The lower end of a small vertical screw stage needs closing. This piece supports the free end of the ball screw and carries the end stops.

- Datum: the rail's end face; heights from the rail's base.
- Rail: 60 mm wide, 23 mm high, M4 threads 11 mm deep at ±25, height 7.5.
- Screw: axis at height 18. Its bearing (6 × 15 × 5 mm) begins 0.5 mm beyond the rail's end. A clip 9 mm across and 0.7 mm thick follows, and the 6 mm journal ends 10.5 mm out.
- The screw is held endwise at the other end and must be free to grow.
- Two rubber stops, 6 mm across, at ±16.5, height 29.5; they are glued. The carriage can press on the pair with 1,100 N, the drive's peak thrust and the payload's weight.
- An optional dust lid lies on top at height 39, held by M3 screws at ±12, 6.5 mm beyond the rail's end.
- It hangs over a conveyor: at most 20 mm thick.
- It is lined up by the screw, not by pins. 100 a year.

The bearing carries only the screw's own sideways load; the stops load the plate far more. Their 1,100 N acts 22 mm above the M4 screws, where 60 − 2 × 7.6 = 44.8 mm of width is left beside the sunk heads. The stress there is 1,100 × 22 × 6 / (44.8 × 11²) = 27 N/mm², and 6061-T6 yields at about 240, so an 11 mm plate is enough. The plate tips about its edge at height 0, which puts 1,100 × 29.5 / (2 × 7.5) = 2,160 N on each screw; an M4 of class 8.8 is tightened to about 4,000 N, so the joint stays shut. It is milled, with the seat bored, and anodised black.

The seat is 15.02 mm across after anodising, since the coat narrows it, and 6 mm deep. The 0.02 mm of play lets the bearing slide, and there is 0.5 mm behind it for the screw to grow. A 10.5 mm recess beyond clears the clip, and a 7 mm hole the journal.

The M4 screws pass through 4.5 mm holes. The plate can shift 0.25 mm while the carriage is run up to it, and is then tightened where the screw wants it. Their heads are sunk 5 mm.

The stops sit in 6.1 mm seats 4 mm deep, with room for glue. The plate is 39 mm high, with two M3 threads in its top edge for the lid.

The part in CadQuery (millimetres):

```python
"""End plate 60."""

import math
import cadquery as cq


class KK60:
    axis = 18
    rail_w = 60
    end_bolt, end_bolt_at = 4, (25, 7.5)
    support, clip = (6, 15, 5), (4, 9, 0.7)
    bumper, bumper_at = (6, 8), (16.5, 29.5)
    lid_bolt, lid_y = 3, 12
    plate_t, plate_z = 11, (0, 39)


FLOAT_PLAY = 0.02
BUMPER_SEAT, BUMPER_GLUE = 4, 0.1  # depth, and room for glue on the diameter
LEAD_IN = 0.5
LID_X = 5.5  # the lid's tapped holes lie 1 less than this from the plate's outer face
PITCH = {2: 0.4, 2.5: 0.45, 3: 0.5, 4: 0.7, 5: 0.8, 6: 1}
CLEAR = {2: 2.4, 2.5: 2.9, 3: 3.4, 4: 4.5, 5: 5.5, 6: 6.6}
COUNTERBORE = {3: 6, 4: 7.6, 5: 9.5, 6: 11}
POINT_ANGLE = 140
SIDES = (1, -1)


def tapped(size, depth):
    """A tapped hole with its pilot drilling, down from the origin."""
    r, core = size / 2, (size - PITCH[size]) / 2
    drill_depth = depth + 2 * PITCH[size]
    tip = drill_depth + core / math.tan(math.radians(POINT_ANGLE / 2))
    return (
        cq.Workplane("XZ")
        .polyline([(0, 0), (r, 0), (r, -depth), (core, -depth), (core, -drill_depth), (0, -tip)])
        .close()
        .revolve(360, (0, 0), (0, 1))
    )


def pair(y, z):
    return [(side * y, z) for side in SIDES]


def support_depth(k):
    """The support bearing floats in its seat."""
    return k.support[2] + 1


k = KK60

r, (low, high) = (k.support[1] + FLOAT_PLAY) / 2, k.plate_z
inner = cq.Workplane(cq.Plane(origin=(0, 0, 0), xDir=(0, -1, 0), normal=(-1, 0, 0)))
outer = cq.Workplane("YZ", origin=(k.plate_t, 0, 0))

seat = (
    cq.Workplane("XY", origin=(0, 0, k.axis))
    .polyline([(0, 0), (0, r + LEAD_IN), (LEAD_IN, r), (support_depth(k), r), (support_depth(k), 0)])
    .close()
    .revolve(360, (0, 0), (1, 0))
)

part = (
    cq.Workplane("YZ")
    .center(0, (low + high) / 2)
    .rect(k.rail_w, high - low)
    .extrude(k.plate_t)
    .edges("|X")
    .fillet(1)
    .cut(seat)
    # shaft passage
    .copyWorkplane(inner)
    .pushPoints([(0, k.axis)])
    .cboreHole(k.support[0] + 1, k.clip[1] + 1.5, support_depth(k) + 2)
    # bumper seats
    .copyWorkplane(inner)
    .pushPoints(pair(*k.bumper_at))
    .hole(k.bumper[0] + BUMPER_GLUE, BUMPER_SEAT)
    # rail screws
    .copyWorkplane(outer)
    .pushPoints(pair(*k.end_bolt_at))
    .cboreHole(CLEAR[k.end_bolt], COUNTERBORE[k.end_bolt], k.end_bolt + 1)
)

# lid screws
lid_hole = tapped(k.lid_bolt, 5)
for y, z in pair(k.lid_y, high):
    part = part.cut(lid_hole.translate((k.plate_t - LID_X + 1, y, z)))

result = part
```
